Each cheek of an explosion-proof camera yoke has a housing on its outer face: one covers the tilt drive, the other a cable coupler. One shape must serve both.

Datum: tilt axis on the cheek's outer face; y up, z outward, mm.
- Cheek: 96 wide, from y = -102 to 57, its corners rounded by 35 at the top and 10 at the foot, with M4 threads at (0, 52), (±22, -96), (±44, -47) and (±44, 10).
- Gear plate with screws: 50 × 97, centred at y = -12.5, up to z = 12.
- Motor: 32 wide from y = -51 to -5, then 24.4 wide to y = 31, up to z = 33.5.
- A lead comes out of the cheek at y = -85.5 and rises to z = 17; its plug, 7 wide, reaches z = 18.5.
- Coupler, in the other housing: a foot 42 wide at y = -56, and a body 9.5 wide, up to z = 18.75; with its plugs it runs from y = -73 to -39. The camera head's lead loops above it, up to y = 29 and z = 32.3.
- Flat flame joint, 12.5 or more from the inside to the edge.
- 10 bar test pressure; rain. The joint is set in non-hardening grease.
- 120 a year.

A box big enough for everything would leave too little joint at the foot, so the inside is stepped to its contents. A room of 54 × 101 is only 12.5 deep, for the gear plate. One of 34 × 86 goes 34 deep, for the motor. A slot 12 wide and 20 deep leads the cable up from below. It ends at y = -89, 13 from the cheek's edge. The screws have 0.25 of play in their holes, so 12.75 is left if the housing sits low; a slot that ended 12.5 from the edge could leave 12.25, which is too short. The lead's hole in the cheek, 7.5 wide, ends 12.75 from the edge, and a housing that sat 0.25 high would leave only the bare 12.5 there. So the housing is screwed on with its foot flush with the cheek's.

Over the motor the wall is 4 thick; as a strip over 34 it sees 34² / (2 × 4²) = 36 MPa at 10 bar. At the room's upper end the rounded rim thins it to 2.9, and the same sum gives 34² / (2 × 2.9²) = 69 MPa; 6061-T6 yields at about 240.

A 4 mm flange follows the cheek's outline and takes seven M4 screws. Three of them lie at the body's edge, so their heads stand in round notches. The outside is 38 high, with its rim rounded by 26. It is milled from a 6061 block: outside with a ball cutter for the rim and a flat one for flange and notches, then the flame face and rooms.

The model, in build123d:

```python
"""Pod."""

import math
from functools import cache
from build123d import *

def toward(start, length, angle):
    """The point that lies at a length and an angle from another."""
    return (start[0] + length * math.cos(math.radians(angle)), start[1] + length * math.sin(math.radians(angle)))


def corners(a, b, about=(0, 0)):
    return [(about[0] + u * a / 2, about[1] + v * b / 2) for u in (-1, 1) for v in (-1, 1)]


CLEAR = {3: 3.4, 4: 4.5, 5: 5.5, 6: 6.6, 8: 9, 10: 11, 12: 13.5}
EDGE = 0.5  # lead-in chamfer
TILT_Z = 229
BRIDGE_Z = 127
CHEEK_W = 96
CHEEK_TOP = 57
POD, POD_MID, POD_H, POD_R, POD_EDGE, POD_FLANGE, POD_NOTCH = (80, 146), -22, 38, 32, 26, 4, 8.4
POD_END_SCREWS = [(0, 52), (-22, -96), (22, -96)]  # their heads stand in notches
POD_SCREWS = POD_END_SCREWS + corners(88, 57, (0, -18.5))
POD_ROOMS = [((54, 101), -12.5, 10, 12.5), ((12, 44), -67, 5.5, 20), ((34, 86), -11, 8, 34)]  # size, middle, corner, depth; the slot ends 13 from the cheek's foot, as the screws have 0.25 of play


def steps(z, *rows):
    """Corner points (diameter, z) of a stepped shaft or bore that begins at z; each row is a diameter and where it ends."""
    points = []
    for d, end in rows:
        points += [(d, z), (d, end)]
        z = end
    return points


def half_section(outside, bore=None, edge=EDGE):
    """The half section of a round piece, with its square outer corners chamfered."""
    bore = bore or [(0, outside[0][1]), (0, outside[-1][1])]
    plain = [Vector(d / 2, 0, z) for d, z in outside + bore[::-1]]
    plain = [p for p, q in zip(plain, plain[1:] + plain[:1]) if (p - q).length > 1e-6]
    points = []
    for a, p, b in zip(plain[-1:] + plain, plain, plain[1:] + plain[:1]):
        u, v = (p - a).normalized(), (b - p).normalized()
        broken = edge and p.X > 0 and u.X * v.Z - u.Z * v.X > 0.99 and min((p - a).length, (b - p).length) > 1.9 * edge
        points += [p - u * edge, p + v * edge] if broken else [p]
    return Face(Wire.make_polygon(points))


def wrap(*circles):
    """The outline of a band laid anticlockwise round circles (x, y, r); a negative r is an inside corner."""
    pairs = list(zip(circles, circles[1:] + circles[:1]))
    headings = [math.degrees(math.atan2(b[1] - a[1], b[0] - a[0]) - math.asin((b[2] - a[2]) / math.dist(a[:2], b[:2]))) for a, b in pairs]
    edges = []
    for (a, b), heading, onward in zip(pairs, headings, headings[1:] + headings[:1]):
        turn = (onward - heading) % 360 - 360 * (b[2] < 0)
        edges.append(Edge.make_line(toward(a, a[2], heading - 90), toward(b, b[2], heading - 90)))
        edges.append(Edge.make_three_point_arc(*(toward(b, b[2], heading - 90 + turn * k / 2) for k in range(3))))
    return Face(Wire(edges))


def bore(*rows, lead=0):
    """A stepped hole down from each current location; each row is a diameter and its depth."""
    points = steps(0, *((d, -depth) for d, depth in rows))
    if lead:
        points[:1] = [(rows[0][0] + 2 * lead, 0), (rows[0][0], -lead)]
    add(Solid.revolve(half_section(points[::-1], edge=0), 360, Axis.Z), mode=Mode.SUBTRACT)


def at(points, z=0):
    return Locations(*[(*p, z) for p in points])


CHEEK_FOOT = BRIDGE_Z - TILT_Z


def cheek_outline():
    half = CHEEK_W / 2
    return wrap((half - 10, CHEEK_FOOT + 10, 10), (half - 35, CHEEK_TOP - 35, 35), (35 - half, CHEEK_TOP - 35, 35), (10 - half, CHEEK_FOOT + 10, 10))


@cache
def make_pod():
    with BuildPart() as pod:
        with BuildSketch():
            with Locations((0, POD_MID)):
                RectangleRounded(*POD, POD_R)
        extrude(amount=POD_H)
        fillet(pod.edges().group_by(Axis.Z)[-1], POD_EDGE)
        extrude(cheek_outline(), POD_FLANGE)
        for size, middle, r, deep in POD_ROOMS:
            with BuildSketch():
                with Locations((0, middle)):
                    RectangleRounded(*size, r)
            extrude(amount=deep, mode=Mode.SUBTRACT)
        with at(POD_END_SCREWS, POD_H):
            bore((POD_NOTCH, POD_H - POD_FLANGE))
        with at(POD_SCREWS, POD_FLANGE):
            bore((CLEAR[4], POD_FLANGE))
    return pod.part


result = make_pod()
```
